Water enters each thruster of a rescue buoy through a duct with a motor in its middle. Keep fingers out, let water in smoothly, and cover the motor's blunt front. A 12 mm ball must not pass.

Datum: the duct's mouth face and axis, forward positive, in mm. The duct's mouth is 86.3 in radius inside and 89.3 outside; the bore narrows to 85.5 at −9.5. 2.9 mm tapping screws come in radially through its wall at −6, placed left, right and below; a pylon occupies the top. The motor's barrel, radius 31, ends at +11.

The buoy stands on this part, 90 below the axis, with up to 50 N on each. At the top, beyond +15, stay within radius 40 to clear a controller.

Surf, sand and knocks from landing. Two per buoy, 2,000 a year.

Three jobs sit in the same stream: the duct's lip, the guard and the motor's nose. One injection moulding in PA6-GF30 does them all and needs only three screws.

Four rings and eight spokes fill the space between nose and lip. The rings are 2 mm thick at a pitch of 10.5 mm, leaving gaps of 8.5 mm between them and 9.5 mm beside the nose. About 80% of the annulus stays open. Each bar is rounded ahead and tapers behind, which suits the water and also the mould, since it parts at the bars' thickest line.

The nose is a hollow cone with a wall of about 2.5 mm at its root and 3.3 mm towards its tip. Its skirt slips 8 mm over the barrel with a little play, so it puts no load on the motor.

The lip swells to radius 90 and carries the buoy on the ground. Behind it, three lugs reach into the duct to take the screws, with pilot holes formed by side pins. They are cored from the front to keep their walls even.

The tips of straight lugs would overlap the narrowing duct by about 0.15 mm. Their outer faces are therefore bevelled by about 0.5 mm over the last 6 mm, which leaves at least 0.2 mm of play. The lip's inner front edge is rounded to a radius of 1.5 mm, since the water can't smoothly follow the sharp corner of about 74° that a plain lip would have there.

CAD program (FreeCAD, mm):

```python
"""Intake grille. The duct's lip, the guard and the motor's nose cone in one.
z runs forward along the duct's axis and y points up; the duct's mouth face, the brief's zero, is at z = 140."""

import math
import FreeCAD as App
import Part
from FreeCAD import Vector

DUCT_FRONT = 152
DUCT_T = 3
DUCT_R = 90
DUCT_TAIL_R = 84.3
DUCT_ENDS = (6, 140)
GRILLE_SPOKES = 8
GRILLE_BAR = 2
GRILLE_SPOKE_T = 2.6
GRILLE_NOSE, GRILLE_DEPTH = 3, 5  # a bar's length ahead of its thickest line and behind it
GRILLE_LUG, GRILLE_PILOT, GRILLE_SCREW_SET, GRILLE_SCREW_ANGLES = (10, 6), (2.4, 11.5), 6, (0, 180, 270)
NOSE = [(34, 149), (33.4, 154), (29.5, 164), (21, 179), (11, 190), (0, 193)]
ORIGIN, X, Y, Z = Vector(0, 0, 0), Vector(1, 0, 0), Vector(0, 1, 0), Vector(0, 0, 1)


def ease(v, start, end):
    """0 at start, 1 at end, level at both."""
    f = min(max((v - start) / (end - start), 0), 1)
    return f * f * (3 - 2 * f)


def polygon(points):
    return Part.makePolygon(points + points[:1])


def turned(*profile):
    """A solid of revolution about z through points (radius, z)."""
    return Part.Face(polygon([Vector(r, 0, z) for r, z in profile])).revolve(ORIGIN, Z, 360)


MOUTH_R = DUCT_R - 0.7


def grille_seats(front):
    """Where the screws of a grille go in through the duct's wall."""
    r, z = (MOUTH_R - 0.5, DUCT_ENDS[1] - GRILLE_SCREW_SET) if front else (DUCT_TAIL_R + 0.05, DUCT_ENDS[0] + GRILLE_SCREW_SET)
    return [App.Placement(ORIGIN, App.Rotation(Z, angle)) * App.Placement(Vector(r, 0, z), App.Rotation(Y, 90)) for angle in GRILLE_SCREW_ANGLES]


def bar_section(thickness, x=0.0):
    """(across, along the stream): rounded ahead and tapered behind."""
    side = [(0.35, -GRILLE_DEPTH), (thickness / 2, 0), (0.42 * thickness, 0.6 * GRILLE_NOSE), (0.35, GRILLE_NOSE)]
    return [(x + u, v) for u, v in side] + [(x - u, v) for u, v in side[::-1]]


def grille_bars(rings, inner, outer, z):
    """Streamlined rings and spokes that keep a finger out, thickest at z."""
    section = polygon([Vector(inner, u, v) for u, v in bar_section(GRILLE_SPOKE_T)])
    spoke = Part.Face(section).extrude(X * (outer - inner))
    bars = [spoke.rotated(ORIGIN, Z, k * 360 / GRILLE_SPOKES) for k in range(GRILLE_SPOKES)]
    bars += [turned(*bar_section(GRILLE_BAR, r)).rotated(ORIGIN, Z, 20) for r in rings]
    return bars[0].multiFuse(bars[1:]).removeSplitter().translated(Vector(0, 0, z))


def rectangle(x, z, length, width):
    a, b = length / 2, width / 2
    return polygon([Vector(x - a, -b, z), Vector(x + a, -b, z), Vector(x + a, b, z), Vector(x - a, b, z)])


def slot(x, z, length, width):
    r = width / 2
    a, b = x - length / 2 + r, x + length / 2 - r
    return Part.Wire([
        Part.LineSegment(Vector(a, -r, z), Vector(b, -r, z)).toShape(),
        Part.Arc(Vector(b, -r, z), Vector(b + r, 0, z), Vector(b, r, z)).toShape(),
        Part.LineSegment(Vector(b, r, z), Vector(a, r, z)).toShape(),
        Part.Arc(Vector(a, r, z), Vector(a - r, 0, z), Vector(a, -r, z)).toShape(),
    ])


def tapered(outline, x, z, length, width, amount, taper):
    """One solid at each screw, narrowing from z to z + amount."""
    inset = 2 * abs(amount) * math.tan(math.radians(taper))
    ends = [outline(x, z, length, width), outline(x, z + amount, length - inset, width - inset)]
    solid = Part.makeLoft(ends, True, True)
    return [solid.rotated(ORIGIN, Z, angle) for angle in GRILLE_SCREW_ANGLES]


def grille_lugs(front, r, z):
    """Three lugs that reach into the duct and take its screws."""
    reach = grille_seats(front)[0].Base.z - z
    return tapered(rectangle, r - GRILLE_LUG[0] / 2, z, *GRILLE_LUG, reach + math.copysign(3.5, reach), 0.6)


def lug_pockets():
    return tapered(slot, MOUTH_R - DUCT_T - 4.8, NOSE[0][1], 7.6, 2.6, -10, 1)


mouth, bore, (skirt, root) = DUCT_ENDS[1], MOUTH_R - DUCT_T, NOSE[0]

points = [Vector(r, 0, z) for r, z in [(bore - 0.7, root), (bore - 0.6, mouth), (MOUTH_R, mouth), (DUCT_R, root), (DUCT_R - 0.03, DUCT_FRONT - 1), (DUCT_R - 1.5, DUCT_FRONT + 1)]]
# the water turns in round this edge
edge, edge_r = Vector(bore, 0, DUCT_FRONT + 2), 1.5
ahead, behind = (points[-1] - edge).normalize(), (points[0] - edge).normalize()
half = ahead.getAngle(behind) / 2
start = edge + ahead * (edge_r / math.tan(half))
end = edge + behind * (edge_r / math.tan(half))
middle = edge + (ahead + behind).normalize() * (edge_r / math.sin(half) - edge_r)
lip = Part.Wire(Part.makePolygon([end] + points + [start]).Edges + [Part.Arc(start, middle, end).toShape()])
lip = Part.Face(lip).revolve(ORIGIN, Z, 360).rotated(ORIGIN, Z, 20)

hollow = [(max(r - 2.5, 0), z - 2.5 * ease(z, root, NOSE[-1][1])) for r, z in NOSE]
curves = []
for line in (NOSE, hollow):
    curve = Part.BSplineCurve()
    curve.interpolate(Points=[Vector(r, 0, z) for r, z in line], InitialTangent=Vector(-0.03, 0, 1), FinalTangent=Vector(-1, 0, 0))
    curves.append(curve.toShape())
tip = Part.makeLine(Vector(NOSE[-1][0], 0, NOSE[-1][1]), Vector(hollow[-1][0], 0, hollow[-1][1]))
foot = Part.makePolygon([Vector(r, 0, z) for r, z in (hollow[0], (hollow[0][0] + 0.5, root - 6), (skirt - 0.1, root - 6), NOSE[0])])
nose = Part.Wire([curves[0], tip, curves[1]] + foot.Edges)
nose = Part.Face(nose).revolve(ORIGIN, Z, 360).rotated(ORIGIN, Z, 20)

bars = grille_bars([skirt + k * (bore - skirt) / 5 for k in range(1, 5)], skirt - 1.8, bore + 0.3, root).rotated(ORIGIN, Z, 180 / GRILLE_SPOKES)
grille = lip.multiFuse([nose, bars]).removeSplitter()
grille = grille.multiFuse(grille_lugs(True, bore - 0.45, root)).removeSplitter()
# bevels the lugs' tips, clear of the narrowing duct
grille = grille.cut(turned((bore - 0.5, mouth - 3), (bore - 1.15, mouth - 10), (bore + 1, mouth - 10), (bore + 1, mouth - 3)).rotated(ORIGIN, Z, 20))
for pocket in lug_pockets():
    grille = grille.cut(pocket)
pilot = Part.makeCylinder(GRILLE_PILOT[0] / 2, GRILLE_PILOT[1], Vector(0, 0, -GRILLE_PILOT[1]))
for seat in grille_seats(True):
    grille = grille.cut(pilot.transformed(seat.toMatrix()))

result = grille.removeSplitter()
Part.show(result)
```
